Design the soft holder that takes a pipette by its body, pushed in from the side. Each stand has six, so 120,000 a year.

Measure from the stand's axis and from the top of its column. The pipette's centre is 62 mm out, its body 17 to 26 mm across, and its finger rest lies at 16 mm. The pipette weighs 120 g.

The holder is carried by an ABS head. Two curved prongs reach into it, 16.8 to 21.3 mm from a point 64 mm out, at heights of 10 to 13 mm, each pierced by a 2 mm hole. Rigid hooks, 32 mm wide and reaching 77.5 mm out, stand at 30° to either side. Nothing may pass a 110 mm radius.

The empty stand tips at 3.1 N, so pushing in or pulling out must stay clearly below that. It is wiped with ethanol and bleach.

The spread from 17 to 26 mm calls for something that gives, so this is a fork in TPE of 50 Shore A. It is injected onto the head as a second shot, in a grade that bonds to ABS. The material also flows round the prongs and through their holes.

The seat is about 22 mm wide and squeezes thicker bodies. Slimmer ones hang by the finger rest and may lean. The throat is 12.6 mm, so a 26 mm body moves each finger 6.7 mm aside. Solid fingers would resist that too much. Mine are hollow from below, from beside the seat to the tip, with 1.3 mm walls and a narrow neck. Rounded, flared tips guide the body in.

I estimate 1.4 N to pull out a 24 mm body and 2.4 N for 26 mm. Both depend on hardness and friction, so the first mouldings must be measured. The tips reach 95 mm from the axis.

The part in CadQuery (millimetres):

```python
"""Grip. Each finger is hollow from beside the seat to its tip, so that its thin walls give to the pipette"""

from math import copysign, cos, radians, tan
import cadquery as cq

WALL, THIN_WALL, RIB, DRAFT, RIB_DRAFT = 2.5, 2, 1.2, 1, 0.5
CROWN, CROWN_R, EDGE_ROUND, SKIRT_Z = 23.5, 500, 4.5, 10
BAY = [(24.5, 8.3, 8), (66.5, 11, 12), (79, 5.8, 8), (97.5, 10, 5), (75.5, 40, 0), (-10, 40, 0)]  # window, seat, throat, fingertip
MOUTH = [(44.5, 13.5, 19), (59.5, 19.5, 3), (61.5, 22.7, 2.5), (70, 22, 1), (85, 30.5, 0)]  # seam of head and grip, side of the hook
NECK_X = 76.5  # where a finger is narrowest
GRIP = [(40.5, 23.5, 23), (69.5, 23.5, 2), (NECK_X, 12, 4), (100, 29.5, 0)]  # back, wing, neck, outside of the finger
SEAT_X, SEAT_R, SOLE, SOLE_R, GRIP_ROUND = 62, 11, 8.5, 700, 1
BRIDGE_X, SADDLE, BRIDGE_ROUND, BRIDGE_BLEND = 37, 16, 3, 2
HOOK_R = 77.5
EYE_X = 66
EYE_D = 9.5
ARM_END = 52
SOCKET_X = 64
HOOK_UNDERSIDE = [(HOOK_R + 1, 15), (EYE_X - EYE_D / 2, 15), (ARM_END + 0.3, 16.4)]  # thickest at the hook's root
PRONG_IN, PRONG_OUT, PRONG_END, PRONG_T, KEY_D = 16.8, 21.3, 67, 3, 2
SKIN = 1.3
TAB_X, TAB_W = 37.5, 4  # the gate's tab, under the bridge
GRIP_CORE = [(57, 0, 0), (100, 0, 0), (100, 28, 0), (76.2, 10.2, 5.2), (69.8, 20.5, 0.9), (68.5, 15.6, 1), (57, 14.6, 1)]


def lean(height, angle=DRAFT):
    return height * tan(radians(angle))


def mirrored(half):
    return [(x, -y, radius) for x, y, radius in reversed(half)] + half


def outline(corners, inset=0, z=0):
    """A wire through the corners, each rounded to its radius, then moved inwards by the inset."""
    points = [cq.Vector(x, y) for x, y, _ in corners]
    pairs = list(zip(points, points[1:] + points[:1]))
    sides = [(b - a).normalized() for a, b in pairs]
    way = copysign(1, sum(a.cross(b).z for a, b in pairs))  # 1 if counterclockwise
    bends = []
    for i, (_, _, radius) in enumerate(corners):
        before, after = sides[i - 1], sides[i]
        sine = way * before.cross(after).z  # positive at a convex corner
        half_turn = before.getAngle(after) / 2
        corner = points[i] + (after - before) * (inset / sine)
        if radius:
            radius -= copysign(inset, inset * sine)
        reach = radius * tan(half_turn)
        middle = corner + (after - before).normalized() * (radius / cos(half_turn) - radius)
        bends.append((radius, corner - before * reach, middle, corner + after * reach))
    path = cq.Workplane(origin=(0, 0, z)).moveTo(bends[0][3].x, bends[0][3].y)
    for radius, start, middle, end in bends[1:] + bends[:1]:
        path = path.lineTo(start.x, start.y)
        if radius:
            path = path.threePointArc((middle.x, middle.y), (end.x, end.y))
    return path.close().val()


def strip(x0, x1, width):
    return mirrored([(x0, width / 2, 0), (x1, width / 2, 0)])


def drafted(corners, z0, z1, angle=DRAFT, inset=0):
    """The outline raised from z0 to z1; a positive angle narrows it on the way up."""
    foot = outline(corners, inset, z0)
    top = outline(corners, inset + lean(z1 - z0, angle), z1)
    return cq.Workplane(obj=cq.Solid.makeLoft([foot, top], True))


def post(radius, z0, z1, angle=DRAFT, x=0):
    """A drafted round from z0 to z1, standing at x."""
    return cq.Workplane(
        obj=cq.Solid.makeCone(radius, radius - lean(z1 - z0, angle), z1 - z0, cq.Vector(x, 0, z0))
    )


def dome(top, radius):
    """A ball whose top lies at that height."""
    return cq.Workplane("XZ", origin=(0, 0, top - radius)).sphere(radius)


def slab(inset):
    """The domed slab that head and grip share, with one round-edged bay; inset, the room under it."""
    return (
        drafted(BAY_OUTLINE, 0, CROWN + 1, inset=inset)
        .intersect(dome(CROWN - inset, CROWN_R))
        .faces("%SPHERE")
        .edges()
        .filter(lambda edge: edge.Center().x > 0 and abs(edge.Center().y) < SOCKET_X / 2)
        .fillet(EDGE_ROUND - inset)
    )


def on_bridge_side(edge):
    """Whether the edge is one where the bridge meets a side of the bay."""
    center = edge.Center()
    return BRIDGE_X < center.x < SEAT_X - 0.5 and abs(center.y) > 1 and 1 < center.z < SADDLE + 0.1


def deck(inset):
    """The slab with the sunken bridge that blends into the sides of its bay."""
    bridged = (
        drafted(strip(BRIDGE_X + inset, SEAT_X, 2 * PRONG_OUT), 0, SADDLE - inset)
        .faces(">Z")
        .edges("<X")
        .fillet(BRIDGE_ROUND - inset)
        .union(slab(inset))
    )
    if not inset:
        bridged = bridged.edges().filter(on_bridge_side).fillet(BRIDGE_BLEND)
    return bridged


BAY_OUTLINE = mirrored(BAY)

# pockets under the arms and the grip's socket
hook_room = (
    cq.Workplane("XZ")
    .polyline([(ARM_END, 0), (HOOK_R + 1, 0), *HOOK_UNDERSIDE])
    .close()
    .revolve(360, (0, 0, 0), (0, 1, 0))
)
hollow = (
    drafted(mirrored(GRIP), 0, CROWN)
    .intersect(post(ARM_END + RIB, 0, CROWN))
    .union(hook_room)
    .cut(post(PRONG_OUT, SKIRT_Z, CROWN, -DRAFT, SOCKET_X))
    .intersect(deck(WALL))
)

# they stiffen the grip, which keys through their holes
key_y = (PRONG_IN + PRONG_OUT) / 2
prong_holes = (
    cq.Workplane(origin=(SOCKET_X, 0, SKIRT_Z))
    .circle(PRONG_IN)
    .pushPoints([(0, key_y), (0, -key_y)])
    .circle(KEY_D / 2)
    .extrude(PRONG_T)
)
prongs = (
    post(PRONG_OUT, SKIRT_Z, SKIRT_Z + PRONG_T, -DRAFT, SOCKET_X)
    .cut(prong_holes)
    .intersect(cq.Workplane().box(PRONG_END, 2 * HOOK_R, CROWN, centered=(False, True, False)))
)

# the head around the grip's mouth, with the underside that the grip is moulded against
head = (
    post(HOOK_R, SKIRT_Z, CROWN + 1)
    .cut(drafted(mirrored(MOUTH), SKIRT_Z, CROWN + 1, -DRAFT))
    .cut(hollow)
    .union(prongs)
)

pocket = (
    drafted(GRIP_CORE, 0, CROWN, RIB_DRAFT)
    .intersect(slab(SKIN))
    .cut(post(SEAT_R + SKIN, 0, CROWN, -DRAFT, SEAT_X))
)

grip = drafted(mirrored(GRIP), 0, CROWN, -DRAFT).intersect(deck(0)).cut(dome(SOLE, SOLE_R))
finger_edges = [
    grip.edges(cq.selectors.NearestToPointSelector((HOOK_R + SEAT_R, side * GRIP[0][1], SOLE))).val()
    for side in (-1, 1)
]
grip = grip.newObject(finger_edges).fillet(GRIP_ROUND)
grip = grip.faces().sort(lambda face: face.Area()).last().edges().fillet(0.8 * GRIP_ROUND)
grip = (
    grip.cut(post(SEAT_R, 0, CROWN, -DRAFT, SEAT_X))
    .cut(pocket)
    .cut(pocket.mirror("XZ"))
    .union(drafted(strip(TAB_X, TAB_X + TAB_W, TAB_W), SKIRT_Z - THIN_WALL, SKIRT_Z, -DRAFT))
    .cut(head)
)

result = grip
```
